Two balance weights hang on ropes inside a gear hobbing machine, one in the main column and one in the tailstock column. Each slides along a pair of these guides, which stop it swinging and turning but carry none of its weight.
- Both weights have 16.5 mm guide holes right through.
- Main column: the guide stands in a 16 mm bore through a floor 20 mm thick. From the floor's underside, the top of the 520 mm long weight travels between 580 and 965 mm up.
- Tailstock column: the guide hangs in a 16 mm bore, 40 mm deep from the top face. From that face, the top of the 255 mm long weight travels between 188 and 748 mm down. The saddle closes the column 1,060 mm down.
- The same part must serve in both columns.
- Four a machine, 240 a year.

One rod for both columns means one length that suits two travels. At 990 mm it stands 25 mm above the main weight at its highest. In the tailstock it still reaches 990 - 748 = 242 mm into the 255 mm weight at its lowest, and ends 70 mm short of the saddle.

The rod is C45 bright bar, faced, chamfered and ground to 15.98 mm from end to end. It slides into either 16 mm bore and is held there by retaining compound, so it needs no thread or screw. In the weights' 16.5 mm holes the same diameter leaves 0.52 mm of play, so a weight that hangs slightly askew doesn't jam.

A press fit would need no compound, but a rod this long and thin can't be pressed home by its far end. With 0.04 mm of interference the tailstock's 40 mm bore would grip it with about 175 N/mm², which takes about 21 kN to overcome even when oiled (friction 0.06), and the 950 mm of rod still outside buckles at about 15 kN.

Nothing in a sliding fit stops the rod at its depth. Until the compound has set, each rod is held plumb, with its end flush with the floor's underside or the tailstock's top face.

With no step or shoulder, either end can go into the bore. A 1.5 mm chamfer on each end leads the rod into its bore and the weight onto the rod.

The model, in OpenSCAD:

```openscad
// Weight guide.

$fn = 96;

SLIP = 0.02;  // the rod slides into its bore, and retaining compound holds it

d = 16 - SLIP;
end = 990;
edge = 1.5;

// A turned shaft on z with broken ends.
module shaft(d, end, edge) {
    r = d / 2;
    rotate_extrude()
        polygon([
            [0, 0],
            [r - edge, 0],
            [r, edge],
            [r, end - edge],
            [r - edge, end],
            [0, end]
        ]);
}

shaft(d, end, edge);
```
